Each of two jaw carriers in a vacuum slit hangs on a pair of flat springs 22 mm apart, which must let it move sideways without play or tilt; that makes 240 springs a year. Measured along the spring from its middle, the frame grips one end and the carrier the other, on faces 6 mm wide from 13.3 to 25.3 mm, each with two M3 screws at 16.3 and 22.3 mm. From its straight position the carrier moves 0.54 mm inward to shut the slit and 0.96 mm outward to open it, a light coil spring has only about 2 N left to push it shut, and everything works dry at 10⁻⁶ mbar after bakes at 100 °C.

Bending replaces sliding here, so there is nothing to grease and no play. The leaf is a plain strip of 301 spring steel, 50.6 × 6 × 0.2 mm, laser cut and then electropolished to clean the edges.

Thickness is a balance between force and stress. With 26.6 mm free, a pair has a stiffness of 2 × 190,000 × 6 × 0.2³/26.6³ ≈ 0.97 N/mm. Shutting the slit then takes 0.5 N of the coil spring's 2 N. Leaves of 0.4 mm would be eight times as stiff and need about 4 N, so the slit would not shut.

The greatest stress comes at full opening: 3 × 190,000 × 0.2 × 0.96/26.6² ≈ 155 MPa, low for hard-rolled 301.

Two 3.4 mm holes at each end pass the M3 screws. They lie inside the clamped lengths, so the bending part has no holes to weaken it.

CAD program (OpenSCAD, mm):

```openscad
// Leaf.

$fn = 96;

clear_3 = 3.4;  // clearance hole for the M3 screws that clamp the leaf
jaw_l = 26;
stage_t = 6;
stage_gap = 0.3;
leaf_t = 0.2;
leaf_clamp_l = 12;
leaf_y = jaw_l / 2 + stage_gap;
leaf_end = leaf_y + leaf_clamp_l;
leaf_screws = [leaf_y + leaf_clamp_l / 4, leaf_end - leaf_clamp_l / 4];

module strip() {
    linear_extrude(leaf_t)
        difference() {
            square([stage_t, 2 * leaf_end], center = true);
            for (s = [1, -1], y = leaf_screws)
                translate([0, s * y])
                    circle(d = clear_3);
        }
}

strip();
```
